Between a motor's crank and the lever that raises a robot's table we need a connecting rod, 1,500 a year. The two pins are parallel, 110 mm apart, hardened and ground to 20 mm. Each has 16 mm of length between its collar and its circlip, and the rod should keep about 1 mm of play there.

The load always pushes the pins toward each other, so the rod works in compression, with up to 13 kN at mid-stroke. The crank makes half a turn each way per lift, and the lever rocks 60°. The lever's shaft crosses the rod's plane, and its corners come within 41 mm of the lever pin's axis. Nobody will grease it.

The rod is cut from 15 mm S355 plate, which leaves the 1 mm of play between collar and circlip. A flat plate with two eyes needs no forging tool.

Running dry calls for lined bushes, so both eyes are reamed to 23 for a wrapped bush of 20 bore, with 0.5 mm lead-ins for pressing. Bush pressure is 13,000 / (20 × 15) = 43 MPa at slow speed. The eyes are 42 across, which leaves 9.5 mm round the bush and stays well clear of the shaft.

The bar between them is 26 wide: 13,000 / (26 × 15) = 33 MPa, and far too short to buckle. Radii of 15 lead from bar to eyes. Both eyes are reamed in one jig, so that their distance repeats from rod to rod. Zinc plating protects the plate.

The part in build123d (millimetres):

```python
"""Drive rod."""

import functools
from build123d import *

DRIVE_ROD_L = 110
EYE_R = 22
LINK_T = 15
BUSH_OD = 23
LEAD = 0.5  # lead-in chamfer at each end of the bores


def turned(points):
    """The solid of revolution of a half section (r, z)."""
    with BuildPart() as solid:
        with BuildSketch(Plane.XZ):
            Polygon(*points, align=None)
        revolve(axis=Axis.Z)
    return solid.part


@functools.cache
def seat(d, length):
    """The room of a through bore from z = 0 up, with a lead-in at each end."""
    r = d / 2
    return turned([(0, 0), (r + LEAD, 0), (r, LEAD), (r, length - LEAD), (r + LEAD, length), (0, length)])


def rod_outline(length):
    with BuildSketch() as outline:
        with Locations((0, 0), (length, 0)):
            Circle(EYE_R - 1)
        Rectangle(length, 26, align=(Align.MIN, Align.CENTER))
        fillet(outline.vertices().filter_by(lambda v: abs(v.Y) > 1), 15)
    return outline.sketch


length = DRIVE_ROD_L

with BuildPart() as rod:
    extrude(rod_outline(length), amount=LINK_T)
    with Locations((0, 0), (length, 0)):
        add(seat(BUSH_OD, LINK_T), mode=Mode.SUBTRACT)

result = rod.part
```
